- Guides the rope that closes a robot finger past its knuckle joint.
- The rope is 1 mm polyethylene and pulls with up to 347 N. It goes once fully round and leaves beside the place where it came in.
- Its centre line must run 8 mm from the knuckle's axis, since this is the finger's lever.
- The sheave turns freely on a pin with a bush, 4.5 mm outside and 3 mm long, which is pressed into it.
- Room along the axis: 3.15 mm, between a fixed cheek and a moving bar.
- Room outward: flat walls below, above and behind, in planes 8.9 mm from the axis. The one below is fixed to the housing. The other two belong to the finger's first link and swing with it, by up to 90°; the one behind begins only 2.5 mm above the axis. The fourth side, where the rope comes and goes, is open.
- The rope can go slack and must not climb out.
- Indoors, some dust. 800 a year.

Two strands lie side by side where the full turn closes, so the groove is 2.15 mm wide: two rope diameters and a little play. Its floor has a radius of 7.5 mm, which puts the rope's centre at 8 mm.

The sheave is as wide as its bush, 3 mm, and that leaves lips of only 0.42 mm. They guide the rope and carry little. They end at 8.7 mm, 0.2 mm from the surrounding walls where these come closest. A slack rope, 1 mm thick, cannot pass there. But the walls are flat, and in the corner between two of them the gap opens to 8.9 × √2 − 8.7 = 3.9 mm, where a slack rope can climb over a lip. And when the finger bends, the walls above and behind swing away with it and leave the back of the sheave bare. Before the sheave is made, it must get a guard that stays put: a thin steel strip, fixed to the housing and bent round the lips at 8.9 mm radius, open only where the rope comes and goes. The link must be cut back to clear it.

Turned 7075-T6 keeps such thin lips straight. The rope presses on the floor with 347 N / (7.5 × 1 mm) = 46 MPa and rubs as it settles, so the sheave is tumbled smooth and hard-anodised.

The part in FreeCAD (millimetres):

```python
"""Knuckle sheave."""

import FreeCAD as App
import Part
from FreeCAD import Vector

PIN_D = 3
BUSH = (PIN_D, 4.5, 3)
ROPE_D = 1
ROPE_ARM = 8
GROOVE = 2.15
SHEAVE_R = 8.7


def turn(profile):
    """Revolves (radius, z) about Z."""
    points = [Vector(r, 0, z) for r, z in profile]
    face = Part.Face(Part.makePolygon(points + points[:1]))
    return face.revolve(Vector(0, 0, 0), Vector(0, 0, 1), 360)


def sheave_profile():
    """A groove for one full turn of the rope. It is as wide as its bush."""
    floor, lip = ROPE_ARM - ROPE_D / 2, (BUSH[2] - GROOVE) / 2
    return [(SHEAVE_R, 0), (SHEAVE_R, lip), (floor, lip), (floor, lip + GROOVE), (SHEAVE_R, lip + GROOVE), (SHEAVE_R, BUSH[2])]


profile = sheave_profile()
bore = BUSH[1]

piece = turn([(bore / 2, profile[0][1]), *profile, (bore / 2, profile[-1][1])])

result = piece
Part.show(result)
```
